A truck's electronic tiller turns so freely that a swaying driver would steer by accident. Two spring-loaded pads are to add drag.

- Each pad slides in a 14 mm bore of an aluminium housing, 39.5 mm deep, and is pressed upward by a spring of 13 mm outside diameter.
- Spring: 200 N at 27.5 mm long, about 23 N/mm.
- It rubs on the bare underside of a steel plate, 4 mm above the housing, at 34 mm from the swivel axis. The plate turns 27° each way.
- Wanted: about 5 N m from both pads together, without stick or squeal, and with no grease.
- The pad must not scratch the plate or jam in its bore.
- Annual need: 600.

Two pads at 200 N and 34 mm give 13.6 N m times the friction coefficient. For about 5 N m I need roughly 0.35 dry on steel. Phenolic laminate is in that region, is kind to the plate and doesn't bind in aluminium. The drag has to be measured on a sample.

The pad is a plain cylinder turned from rod, 13.8 mm in diameter, so it slides with 0.2 mm of play. Its length follows from the spring: 39.5 + 4 − 27.5 = 16 mm. Of that, 12 mm stays guided in the bore, enough that the pad doesn't tilt and jam.

Both ends have a 0.5 mm chamfer, so it fits either way up and its edge doesn't dig in. The face carries 200 / 129 = 1.6 MPa. A millimetre of wear would cost about 12% of the drag.

The model, in CadQuery:

```python
"""Friction pad."""

import cadquery as cq

DRAG_PAD_D = 13.8
DRAG_PAD_L = 16


def make_friction_pad():
    return (
        cq.Workplane("XY")
        .circle(DRAG_PAD_D / 2)
        .extrude(DRAG_PAD_L)
        .faces("<Z or >Z")
        .edges()
        .chamfer(0.5)
    )


result = make_friction_pad()
```
